This hub joins a bought tyre to a hobby gearmotor on a small robot. Measure inward from the tyre's outer face, z = 0; nothing may stand out beyond it.

The rubber tyre is 23 mm wide and 68 mm across, made for a 48 mm rim, with a free bore of 46.8 mm and a 2 mm bead at each edge. The motor's steel shaft ends at z = 24.2. It is 5.4 mm across with two flats 3.7 mm apart over the last 8 mm, and its end is tapped M2.5, 7 mm deep. The gearbox's face is at z = 33.1.

The wheel takes 0.07 N·m either way, and 14 N upward under a leaning hand. Customers fit it with a screwdriver. 200 a year.

The shaft ends beyond the tyre's inner edge, so a long boss has to reach it. I print a drum in ABS, outer face on the bed, with an 11 mm boss 31.8 mm long that stops 1.3 mm short of the gearbox.

Its socket is 7.6 mm deep and copies the flats with 0.1 mm of play, so the flats carry the torque. An M2.5 x 25 screw draws the socket's floor against the shaft's end: 20 mm lie in the hub and 5 mm in the thread. The screw needs a nylon locking patch, because the ABS under its head creeps and the drive reverses. Its head sits in a recess 4.2 mm deep. Above that recess, a slot and then a square, each one layer deep, let the printer bridge the seat.

The rim is 48 mm across and 1.4 mm thick, with a 0.8 mm ridge behind each bead to keep the tyre on. Six ribs stiffen the 1.6 mm outer wall, and six 13 mm windows between them save weight.

CAD program (CadQuery, mm):

```python
"""Rear hub. A drum that is open toward the gearbox; z = 0 is its outer face."""

import cadquery as cq

REAR_W = 23
TRACK = 174
LEAD_IN = 0.3  # at the rim's edges and the socket's mouth
WALL, LAYER = 1.6, 0.2  # of printed pieces
REAR_RIM_D = 48
SIDEWALL_T = 2
RIM_WALL, BEAD_RIDGE, REAR_BOSS_D = 1.4, 0.8, 11
REAR_SPOKES, SPOKE_T, SPOKE_H, WINDOW_D, WINDOW_R = 6, 1.2, 10, 13, 15
WHEEL_X = (TRACK + REAR_W) / 2  # outer face of a rear wheel
MOTOR_X = 56  # middle of a gearbox
OUTPUT_D = 5.4
OUTPUT_FLATS = 3.7
OUTPUT_REACH = 18.3
SOCKET_PLAY, SOCKET_DEPTH = 0.1, 7.6  # fits the TT gearmotor's double-D output
WHEEL_SCREW_GRIP = 20
WHEEL_SCREW_CLEAR = 2.9
WHEEL_SCREW_SINK_D = 5.6
REAR_BOSS_L = WHEEL_X - (MOTOR_X + OUTPUT_REACH - SOCKET_DEPTH)
WHEEL_SCREW_X = MOTOR_X + OUTPUT_REACH + WHEEL_SCREW_GRIP  # under its head
ABOVE = (True, True, False)


def double_d(z, d, flats, height):
    """A cylinder of diameter d with two flats, standing on z."""
    plane = cq.Workplane("XY", origin=(0, 0, z))
    return plane.circle(d / 2).extrude(height).intersect(plane.box(REAR_BOSS_D, flats, height, centered=ABOVE))


rim = REAR_RIM_D / 2
profile = [(0, 0), (rim - LEAD_IN, 0), (rim, LEAD_IN)]
# A ridge behind each bead of the tyre
for z in (SIDEWALL_T + BEAD_RIDGE, REAR_W - SIDEWALL_T - BEAD_RIDGE):
    profile += [(rim, z - BEAD_RIDGE), (rim + BEAD_RIDGE, z), (rim, z + BEAD_RIDGE)]
profile += [
    (rim, REAR_W - LEAD_IN),
    (rim - LEAD_IN, REAR_W),
    (rim - RIM_WALL, REAR_W),
    (rim - RIM_WALL, WALL),
    (REAR_BOSS_D / 2, WALL),
    (REAR_BOSS_D / 2, REAR_BOSS_L),
    (0, REAR_BOSS_L),
]
hub = cq.Workplane("XZ").polyline(profile).close().revolve(360, (0, 0), (0, 1))

# Spokes and windows
spoke_pair = cq.Workplane("XY").box(SPOKE_T, 2 * rim - RIM_WALL, SPOKE_H, centered=ABOVE)
for i in range(REAR_SPOKES // 2):
    hub = hub.union(spoke_pair.rotate((0, 0, 0), (0, 0, 1), i * 360 / REAR_SPOKES))
hub = hub.cut(
    cq.Workplane("XY").polarArray(WINDOW_R, 0, 360, REAR_SPOKES).circle(WINDOW_D / 2).extrude(WALL)
)

# Socket for the output's flats; the screw draws its floor against the shaft's end
hub = hub.cut(
    double_d(REAR_BOSS_L - SOCKET_DEPTH, OUTPUT_D + SOCKET_PLAY, OUTPUT_FLATS + SOCKET_PLAY, SOCKET_DEPTH)
)
hub = hub.newObject(hub.faces(">Z").val().innerWires()).edges().chamfer(LEAD_IN)
hub = hub.cut(cq.Workplane("XY").circle(WHEEL_SCREW_CLEAR / 2).extrude(REAR_BOSS_L))
hub = hub.cut(cq.Workplane("XY").circle(WHEEL_SCREW_SINK_D / 2).extrude(WHEEL_X - WHEEL_SCREW_X))

# A slot, then a square, each one layer deep, let the printer bridge the screw's seat
hub = hub.cut(double_d(WHEEL_X - WHEEL_SCREW_X, WHEEL_SCREW_SINK_D, WHEEL_SCREW_CLEAR, LAYER))
hub = hub.cut(
    cq.Workplane("XY").box(
        WHEEL_SCREW_CLEAR, WHEEL_SCREW_CLEAR, WHEEL_X - WHEEL_SCREW_X + 2 * LAYER, centered=ABOVE
    )
)

result = hub
```
